On the 2.02 mm spindle of a speedometer sit a thin aluminium cup and a brass stop arm, each 0.4 mm thick with a 3.5 mm centre hole, and each needs a hub; one design should serve both, at 40,000 a year. The spindle has a 2.8 mm collar as datum: the cup's front face lies 3.5 mm behind the collar's rear face, on a seat 4.2 mm long, and the arm's front face lies 0.7 mm in front of the collar's front face, on a seat 4.7 mm long that ends near a fixed bearing 5.2 mm from the collar. The arm's hub also holds the inner coil of a soldered hairspring, 4.56 mm inside and 1.5 mm high, with its middle 3.2 mm in front of the collar, and the torque never exceeds about 0.44 N mm.

One hub serves both places because it can butt on the collar with either end. For the cup, the plain end touches and the 3.5 mm body sets the distance. For the arm, the staked end touches: 0.3 mm of head and 0.4 mm of sheet make the 0.7 mm.

The body is 4.5 mm across, which leaves 0.03 mm all round for solder under the spring's first coil. The coil lies wholly on the body. A 3.4 mm spigot enters the sheet's hole and is rolled over to a 4.2 mm head.

That rolling decides the material. Brass C260 is ductile, where free-cutting brass tends to crack, and it also takes solder.

The 2.0 mm bore is 0.02 mm tight on the spindle. This is 1% of its diameter, beyond what brass takes elastically, so it yields slightly and keeps its grip. Turning and reaming in one set-up keep bore and seat concentric, so the cup runs off centre only by the play of its hole on the spigot. That is at most 0.05 mm, a tenth of the 0.5 mm air gap on each side of its wall.

CAD program (CadQuery, mm):

```python
"""Collet: the hub of the cup and of the stop arm.

z = 0 is the shoulder on which the sheet lies, and z points to the rear, toward the rolled head.
The spindle's collar touches at z = -3.5 for the cup and at z = 0.7 for the arm.
"""

import cadquery as cq

STAKE_H, STAKE_LAP = 0.5, 0.4
CUP_T = 0.4
SPINDLE_D = 2
COLLET_D, COLLET_L, COLLET_SPIGOT, COLLET_HEAD_H = 4.5, 3.5, 3.4, 0.3


def turned(*profile):
    """A round piece from the corners of its section: (diameter, z)."""
    return (
        cq.Workplane("XZ")
        .polyline([(d / 2, z) for d, z in profile])
        .close()
        .revolve(360, (0, 0), (0, 1))
    )


def staked_end(outside, inside, z, blank, height=STAKE_H):
    """Corners of a hollow end that is rolled over; as a blank it is a straight tube of the same volume."""
    head = outside + 2 * STAKE_LAP
    if blank:
        top = z + height * (head**2 - inside**2) / (outside**2 - inside**2)
        return [(outside, top), (inside, top)]
    return [(outside, z), (head, z), (head, z + height), (inside, z + height)]


blank = False

result = turned(
    (SPINDLE_D, -COLLET_L),
    (COLLET_D, -COLLET_L),
    (COLLET_D, 0),
    (COLLET_SPIGOT, 0),
    *staked_end(COLLET_SPIGOT, SPINDLE_D, CUP_T, blank, COLLET_HEAD_H),
)
```
